- Hollow motor shaft of a wrist joint, 3,000 rpm, 0.45 N m peak (36 N m at the joint, through a 100:1 gear at 80% efficiency); 1,800 a year.
- Datum: front face of the front bearing, positive toward the brake.
- Bearings of 17 mm bore at 0 to 5 and 29 to 34.
- Bonded rotor, 19 mm bore, at 6 to 23, fitted from the front.
- Gear cam at −12 to −6, bore 16 mm with flats 14.56 apart.
- Lip seals run on 14 mm at −21 to −20, and on 16 mm at −4.5 to −3.5. The front bearing is fitted over both places.
- Brake washers, 15 mm bore with flats 14.1 apart, stack from 35.5 to a 15 × 1 circlip at 42.5.
- An encoder hub of 15 mm bore clamps by set screws at 46.2. A tube bearing rests on the shaft's end at 48.
- An 11 mm tube turns inside the shaft.

Two lip seals at 3,000 rpm would wear a soft shaft. I turn it from 42CrMo4, induction harden the seal tracks, and plunge grind tracks, journals and tail.

The diameters step up from the front: 14 mm, 16 mm, then 17 mm for the bearing, which passes over both tracks without touching them. A 21 mm collar behind the rotor stops it at its place.

Flats 14.5 mm apart drive the gear cam. On the 15 mm tail, flats 14 mm apart key the brake washers and give the hub's set screws a seat. The circlip groove is 14.3 mm in diameter.

The bore is 12 mm, which leaves 0.5 mm all round the cable tube. The thinnest wall is 1 mm, at the front track and the tail's flats; 0.45 N m asks little of it. The shaft is 70.5 mm long.

CAD program (FreeCAD, mm):

```python
"""Small motor shaft. Z runs from the joint's output face toward the brake; the brief's datum, the front bearing's front face, is at Z = 47."""

import math
import FreeCAD as App
import Part
from FreeCAD import Vector

FIT = 0.03
SLIDE = 0.02
BOND = 0.06
LEAD_IN = 0.5
STACK = 17
END_WINDING = 5
BRAKE_SEAT, FRICTION, LINING, STAR, BRAKE_SPRING, SHIM = -0.5, 1, 0.5, 2, 1.5, 0.5
SLIP_FOOT = BRAKE_SEAT + 2 * (FRICTION + LINING) + STAR
SHAFT_END = 12


class Small:
    """J4 to J6: size 14 strain wave gear, motor 54 x 27."""
    race_top, cam_foot, cam_top = 24, 35, 41
    journal, bearing_width, front_bearing = 17, 5, 47
    rotor_bore, rear_bearing, back = 19, 76, 83
    shaft_bore, nose, track, tail = 12, 14, 16, 15
    circlip, groove = 1, 14.3  # DIN 471


def chamfered(points):
    """A closed outline of (r, z); a third number chamfers that corner."""
    out = []
    for before, corner, after in zip(points[-1:] + points, points, points[1:] + points[:1]):
        if len(corner) == 2:
            out.append(corner)
            continue
        for other in (before, after):
            share = corner[2] / math.dist(corner[:2], other[:2])
            out.append(tuple(c + (o - c) * share for c, o in zip(corner[:2], other)))
    return out


def half_section(points):
    outline = [Vector(r, 0, z) for r, z in chamfered(points)]
    return Part.Face(Part.makePolygon(outline + outline[:1]))


def turned(points):
    return half_section(points).revolve(Vector(0, 0, 0), Vector(0, 0, 1), 360)


def ring(bore, outside, z0, z1):
    return turned([(bore / 2, z0), (outside / 2, z0), (outside / 2, z1), (bore / 2, z1)])


def stack_foot(s):
    return s.rear_bearing - 1 - END_WINDING - STACK


def circlip_foot(s):
    return s.back + SLIP_FOOT + BRAKE_SPRING + SHIM


def shaft_foot(s):
    return s.race_top + 0.5


def shaft_top(s):
    return s.back + SHAFT_END


def cam_flats(s):
    return s.journal - 2.5


def tail_flats(s):
    return s.tail - 1


def ground_seats(s):
    """Diameter and ends of the inner seal's track, of the cam seat with the shaft seal's track, of the two k5 journals and of the tail."""
    return [(s.nose, shaft_foot(s), s.cam_foot - 1), (s.track - FIT, s.cam_foot, s.front_bearing - 1.2),
            (s.journal + 0.01, s.front_bearing, s.front_bearing + s.bearing_width), (s.journal + 0.01, s.rear_bearing, s.back + BRAKE_SEAT),
            (s.tail - SLIDE, s.back + BRAKE_SEAT, shaft_top(s))]


def shaft_profile(s):
    """Both seal tracks are hardened and plunge ground, and the front bearing passes clear over them. Then rotor seat and collar, and the tail for brake and encoder."""
    nose, cam, journal, rear, tail = ([(d / 2, z) for z in ends] for d, *ends in ground_seats(s))
    rotor = (s.rotor_bore - BOND) / 2
    front, stack_top, collar = s.front_bearing + s.bearing_width, stack_foot(s) + STACK, s.rotor_bore / 2 + 1
    return [(*nose[0], LEAD_IN), nose[1], *cam, *journal,
            (rotor, front), (rotor, stack_top), (collar, stack_top), (collar, stack_top + 3), (rotor, stack_top + 3), (rotor, s.rear_bearing),
            rear[0], (*rear[1], 0.3), tail[0], (*tail[1], 0.3),
            (s.shaft_bore / 2, shaft_top(s)), (s.shaft_bore / 2, shaft_foot(s))]


s = Small

groove = ring(s.groove, s.journal, circlip_foot(s) - 0.1, circlip_foot(s) + s.circlip)
piece = turned(shaft_profile(s)).cut(groove)
for across, z in ((cam_flats(s), 0), (tail_flats(s), s.back + BRAKE_SEAT)):
    for x in (across / 2, -across / 2 - 4):
        piece = piece.cut(Part.makeBox(4, s.journal, s.cam_top, Vector(x, -s.journal / 2, z)))

result = piece.removeSplitter()
Part.show(result)
```
